On a crank's short arm a link has to turn, held from one side only. The datum is the floor of a recess in the arm's front face, 5.6 mm across and 0.5 mm deep; plus is rearward.

- Arm: bore 4 H7 from 0 to 3.5 mm, with a 0.3 mm lead-in in front. The pin is fitted from the front and must never work loose or deeper.
- Nothing may stand proud of the arm's front face, since a sliding bar passes close by.
- Link: hardened eye, bore 4.0 mm, from 3.55 to 6.75 mm, with a 0.3 mm lead-in facing the arm.
- A pocket floor lies at 6.85 mm and must not be touched.
- Load: 550 N across the pin at the link, swinging, greased, 250,000 cycles.
- Yearly quantity: 800.

The link hangs on a free end, so bending and grip decide the pin. At the arm's rear face it sees 550 × 1.7/6.14 = 152 MPa, modest for hardened and ground 100Cr6.

Grip comes from a seat ground to 4.028 mm over 3.5 mm of length, which is tight at every size the H7 bore can have. A collar 5.2 mm across and 0.5 mm thick stops the pin on the recess floor and ends flush with the arm.

The journal is 3.97 mm, so it passes through the arm's bore before the press begins and then runs in the eye with 0.03 mm of play. It is 3.25 mm long and ends 0.1 mm short of the pocket floor. The 0.3 mm cone between journal and seat leads the press fit in, and afterwards lies within the link's lead-in.

CAD program (CadQuery, mm):

```python
"""Cross pin."""

import cadquery as cq

EDGE = 0.2
LEAD_IN = 0.3
RUN = 0.03  # a hardened journal is this much under its bore
TAPPET_Y = 6
SHORT_ARM_T = 4
CRANK_Y = 0.35
SEAT_D, SEAT_PRESS = 4, 0.028  # h6 pins in H7 seats, tight at every size within their tolerances
COLLAR_D = 5.2
COLLAR_T = 0.5
COLLAR_ROOT = 0.15
LINK_T = 3.2
TIGHT = SEAT_D + SEAT_PRESS
CROSS_PIN_STEPS = (COLLAR_D, COLLAR_T), (TIGHT, SHORT_ARM_T - COLLAR_T), (SEAT_D - RUN, TAPPET_Y + LINK_T / 2 - CRANK_Y - SHORT_ARM_T)


def collar_pin(collar, seat, journal):
    """Origin on the face of the collar that stops on the crank."""
    collar_d, collar_t = collar
    tight, seat_l = seat
    journal_d, journal_l = journal
    end = seat_l + journal_l
    pin = (
        cq.Workplane("XZ")
        .polyline([
            (0, -collar_t),
            (collar_d / 2, -collar_t),
            (collar_d / 2, 0),
            (tight / 2, 0),
            # The journal goes through the seat first, a cone leads the press fit in behind it
            (tight / 2, seat_l),
            (journal_d / 2, seat_l + LEAD_IN),
            (journal_d / 2, end - EDGE),
            (journal_d / 2 - EDGE, end),
            (0, end),
        ])
        .close()
        .revolve(360, (0, 0), (0, 1))
    )
    return (
        pin.faces("+Z").faces("<Z")
        .edges(cq.selectors.RadiusNthSelector(0))
        .fillet(COLLAR_ROOT)
    )


result = collar_pin(*CROSS_PIN_STEPS)
```
